Please design the cover that closes the cable side of a robot's wrist fork. Die spray and scale fall on it, and a fitter takes it off to reach the plugs.

Datum is the bend axis on the fork's flat face, with z toward the elbow. The face is bounded by an arc of R108 about the datum and two corners of R72 about (±31, 326), joined by tangents. It has M5 threads at (0, −98), (±69, −69), (±98, 0), (±97, 83), (±95, 166), (±94, 249), (±93, 332) and (±40, 387). A rubber gasket, 0.8 thick when tightened, lies between.

Inside, a connector of 98 by 32 at (0, 188) stands 22 out of the face. Cables lie round it, up to 18 out and within 85 of the centreline. Stay within 35 of the face, since the wrist works inside dies. We need 300 a year.

The cover must clear a 22 mm connector, seal all round and stay under 35 mm. I make it 29 high with a 4 mm top, which leaves 25 inside and, with the gasket, nearly 4 over the connector.

At 300 a year a sand casting in A356 needs only a simple pattern and gives a stiff rim, which folded sheet would not. The walls have 2° of draft, and the outer edge is rounded to R22, so scale slides off and nothing catches in a die.

The rim is 18 wide at the joint. The screws sit 10 in from the edge, so the gasket has rubber on both sides of every hole. Their heads are sunk to seats 8 above the joint, which keeps the screws short and the heads below the top. The joint face is milled flat after casting, and then the 15 holes are drilled and counterbored.

The model, in FreeCAD:

```python
"""Near cover. Its joint face lies on z = 0 and its top toward +z; y runs toward the elbow, as z does in the brief."""

import math
import FreeCAD as App
import Part
from FreeCAD import Vector

STOCK = 3  # machining stock on castings
DRAFT = 2
SCREW_CLEAR, SCREW_SINK = 5.5, 10  # diameters for M5


def polar(r, angle):
    return r * math.cos(math.radians(angle)), r * math.sin(math.radians(angle))


def mirrored(spots):
    return [*spots, *((-u, v) for u, v in spots[::-1] if u)]


CHEEK_R, CHEEK_TOP, CHEEK_CORNER, CHEEK_HALF = 108, 398, 72, 103
COVER_HIGH, COVER_WALL, COVER_RIM, COVER_SEAT = 29, 4, 18, 8
COVER_SCREW_STEP, COVER_SCREW_IN = 83, 10


def cover_spots(r):
    """Fifteen screws, evenly in from the edge of a cheek whose round end has the radius r."""
    straight = CHEEK_TOP - CHEEK_CORNER
    flank = [(r - COVER_SCREW_IN + (CHEEK_HALF - r) * min(k * COVER_SCREW_STEP / straight, 1), k * COVER_SCREW_STEP) for k in range(5)]
    return mirrored([polar(r - COVER_SCREW_IN, -45), *flank, (40, CHEEK_TOP - COVER_SCREW_IN - 1)]) + [(0, COVER_SCREW_IN - r)]


def wrap(circles, z, inset=0):
    """A wire at the height z that runs anticlockwise round circles (u, v, radius), like a belt."""
    circles = [(u, v, r - inset) for u, v, r in circles]
    angles = []  # where the belt leaves each circle
    for (ua, va, ra), (ub, vb, rb) in zip(circles, circles[1:] + circles[:1]):
        heading = math.atan2(vb - va, ub - ua) + math.asin((ra - rb) / math.hypot(ub - ua, vb - va))
        angles.append(math.degrees(heading) - 90)
    edges = []
    for k, (u, v, r) in enumerate(circles):
        start, end = angles[k - 1], angles[k]
        if end < start:
            end += 360
        edges.append(Part.makeCircle(r, Vector(u, v, z), Vector(0, 0, 1), start, end))
        un, vn, rn = circles[(k + 1) % len(circles)]
        du, dv = polar(1, end)
        edges.append(Part.makeLine(Vector(u + r * du, v + r * dv, z), Vector(un + rn * du, vn + rn * dv, z)))
    return Part.Wire(edges)


def cheek(r, z, inset=0):
    """The outline of a cheek of the wrist's fork, and of its cover."""
    u, v = CHEEK_HALF - CHEEK_CORNER, CHEEK_TOP - CHEEK_CORNER
    return wrap([(0, 0, r), (u, v, CHEEK_CORNER), (-u, v, CHEEK_CORNER)], z, inset)


def dome(r, inset, height, edge):
    """A drafted body over a joint face and its stock, with a round edge: the outside of a cover, or the room in it."""
    lean = (height + STOCK) * math.tan(math.radians(DRAFT))
    body = Part.makeLoft([cheek(r, -STOCK, inset), cheek(r, height, inset + lean)], True, True)
    return body.makeFillet(edge, [e for e in body.Edges if e.CenterOfMass.z > height - 0.1])


outside = dome(CHEEK_R, 0, COVER_HIGH, 22)
room = dome(CHEEK_R, COVER_RIM, COVER_HIGH - COVER_WALL, 8)
blank = outside.cut(room)

# joint face
length, width = 2 * CHEEK_R + 10, CHEEK_TOP + CHEEK_R + 10
piece = blank.cut(Part.makeBox(length, width, STOCK + 2, Vector(-length / 2, (CHEEK_TOP - CHEEK_R - width) / 2, -STOCK - 2)))

# screws
spots = cover_spots(CHEEK_R)
piece = piece.cut([Part.makeCylinder(SCREW_CLEAR / 2, COVER_HIGH + 2, Vector(u, v, -1)) for u, v in spots])
piece = piece.cut([Part.makeCylinder(SCREW_SINK / 2, COVER_HIGH - COVER_SEAT + 1, Vector(u, v, COVER_SEAT)) for u, v in spots])

result = piece
Part.show(result)
```
